Each back corner of a measuring frame stands on a screw foot, and we need its threaded stem.

Heights are from the top of the foot disc. The disc has a reamed 8 mm bore that goes 6.5 mm down from there and opens into a recess. The frame's aluminium block starts 12 mm up at mid setting and moves 5 mm either way. It is tapped M10 x 1, 22 mm deep. A lock disc with the same thread runs between the two.

Turning the foot disc by hand must turn the stem. At the highest setting one thread diameter must stay in the block, and at the lowest the stem must not touch the end of the thread.

It carries up to 240 N and stands in the wet. Two per rig, ten a year.

The length follows from the two end settings. At the highest, the block starts 17 mm up, and 10 mm more must be inside: 27 mm. At the lowest, 20 mm are inside, which leaves 2 mm of thread below the end.

Free-cutting stainless 303 turns and threads well and stands the wet. At 240 N the M10 thread is hardly loaded; its size gives a stiff stem, and the 1 mm pitch a fine setting.

Below the thread, a shoulder rests on the disc's top and takes the weight. The spigot under it is 8.04 mm across for a press fit in the 8 mm bore, and is knurled to carry the torque. It is 6.3 mm long, so it ends 0.2 mm short of the recess and never touches the ground. The tip has a 0.8 mm chamfer to find the thread.

The model, in FreeCAD:

```python
"""Field stud."""

import FreeCAD as App
import Part
from FreeCAD import Vector

STUD_D = 10
FIELD_STUD_L = 27  # one diameter stays in the block at full height
STUD_SEAT, STUD_PRESS, STUD_SPIGOT_L = 8, 0.04, 6.3


def section(*points):
    """A closed outline of straight lines on XZ; it is half of a turned piece, as radius and height."""
    corners = [Vector(x, 0, z) for x, z in points]
    return Part.Face(Part.makePolygon(corners + corners[:1]))


length = FIELD_STUD_L

spigot, r = (STUD_SEAT + STUD_PRESS) / 2, STUD_D / 2
# the spigot is knurled for the disc's torque, and drawn smooth
stud = section((0, -STUD_SPIGOT_L), (spigot - 0.3, -STUD_SPIGOT_L), (spigot, 0.8 - STUD_SPIGOT_L), (spigot, 0), (r - 0.4, 0),
               (r, 0.4), (r, length - 0.8), (r - 0.8, length), (0, length)).revolve(Vector(0, 0, 0), Vector(0, 0, 1), 360)

result = stud
Part.show(result)
```
